A status lamp sits outside the rear wall of a drone's electronics bay. Its lead enters through a window 24 mm wide and 12 mm high with 2 mm corners. Design the piece that shuts this window from inside and holds the lead.

Datum is the window's centre on the wall's inner face. The wall is flat laminate, 2 mm thick, and 50 mm high between two decks. The lead is four separate AWG28 silicone wires without a jacket. They make a bundle 2.4 mm across, which passes square through the centre. Its inner connector is fitted after threading.

There is no pressure, only spray mist, wash water and vibration. The lead must not chafe or creep through. We build 300 drones a year, with one window each.

One flat piece of EPDM both shuts the window and grips the lead, so no separate grommet is needed. EPDM stands up to water and weather and is soft enough not to cut the lead.

It measures 34 × 22 mm, which laps the window by 5 mm on every side. That band is the bonding area on the wall's inner face, and it stays well inside the 50 mm between the decks. Corners of 4 mm radius are less likely to peel than sharp ones.

The hole is 2.1 mm for a lead of 2.4 mm. The rubber stretches round the four wires and grips them, but alone it wouldn't seal them: a gap of about 0.4 mm would stay open in their middle, and so might the grooves between them, and mist and wash water could creep in there. So once the lead is threaded, the wires are spread on the bay's side and neutral-cure silicone is worked between and around them, over about 5 mm from the rubber. While it is wet, the lead is drawn back 3 mm toward the lamp, so that the rubber closes round wires whose gaps are filled, and is then left still until the silicone has cured. Silicone hardly bonds to EPDM, and water could creep under a bead that only lay on its face. A sheet thickness of 2 mm gives the rubber's grip some length.

The outline is cut by laser from sheet. With 300 a year and no third dimension, a mould would bring nothing.

The model, in CadQuery:

```python
"""Window seal. Shuts the rear wall's window from inside, and grips the status lamp's lead."""

import cadquery as cq

LAMP_WINDOW = (24, 12)
LAMP_LEAD_D = 2.4
GROMMET_GRIP = 0.3
GASKET_T = 2

result = (
    cq.Workplane("XY")
    .rect(LAMP_WINDOW[0] + 10, LAMP_WINDOW[1] + 10)
    .extrude(GASKET_T)
    .edges("|Z")
    .fillet(4)
    .faces(">Z")
    .workplane()
    .hole(LAMP_LEAD_D - GROMMET_GRIP)  # grips the wires; silicone fills the gaps between them
)
```
